This is the cross member of a steered front axle on a 1.9-tonne ride-on vehicle without springs. It joins the two steering pivots to the frame.

Positions are from the vehicle's middle plane and from wheel-centre height.
- Frame: two upright 19 mm plates stand on the member, with inner faces 150 mm from the middle. Each is 56 mm wide, fore and aft, where it lands.
- Pivots: upright kingpins 425 mm from the middle. Each is held by two lugs of 19 mm plate, 56 mm wide, which reach inward to 310 mm. The gap between upper and lower lug is 101.6 mm, centred on wheel height.
- The steering block between the lugs reaches up to 38 mm inboard of the kingpin as it turns.
- Wheels stand 520 mm from the middle. Each carries 4.6 kN, and three times that over a sill.
- Wet and dirty surroundings; 60 a year.

A closed box section suits this job: it takes bending from the wheels and twist from braking, and gives flat faces for plates and lugs. I use S355 box tube, sawn to length, welded and painted.

The tube is 101.6 mm high, exactly the gap between the lugs, so they lie on its top and underside without packing. It is 76.2 mm wide, so the 56 mm plates land on its flat, between the rounded corners.

Bending is worst at the frame plate's outer face, 351 mm from the wheel: 4.6 kN × 351 mm / 55,000 mm³ = 29 N/mm². Three times that, over a sill, is still only a quarter of the yield stress with a 6.35 mm wall.

The tube is 760 mm long. Its ends stop 45 mm short of the kingpins, which clears the turning blocks by 7 mm and leaves 70 mm of each lug to weld.

Through open ends, water and dirt get in, where no paint reaches, and rust the wall from inside. So each end is closed by a 3 mm steel plate, 63 × 88 mm with its corners rounded to 3 mm, welded tight all round before the lugs go on. It sits 4 mm inside the tube, which leaves room for the weld and takes nothing from the 7 mm.

CAD program (CadQuery, mm):

```python
"""Front axle."""

import cadquery as cq

T3, T6 = 3.04, 6.35

TUBE_CORNER = 9
AXLE_WIDTH = 76.2
AXLE_HEIGHT = 101.6
AXLE_Y = 380
END_INSET = 4  # from the tube's end to its closing plate: room for the weld


def rounded_bar(width, length, height, radius):
    """A bar along y, centred on the origin, with its long edges rounded."""
    return cq.Workplane("XY").box(width, length, height).edges("|Y").fillet(radius)


def box_tube(width, height, length):
    bore = rounded_bar(width - 2 * T6, length, height - 2 * T6, TUBE_CORNER - T6)
    return rounded_bar(width, length, height, TUBE_CORNER).cut(bore)


result = box_tube(AXLE_WIDTH, AXLE_HEIGHT, 2 * AXLE_Y)

# closing plates, cut 63 x 88; drawn into the wall, as the weld makes them one with it
plate = rounded_bar(AXLE_WIDTH - T6, T3, AXLE_HEIGHT - T6, TUBE_CORNER - T6 / 2)
for way in (-1, 1):
    result = result.union(plate.translate((0, way * (AXLE_Y - END_INSET - T3 / 2), 0)))
```
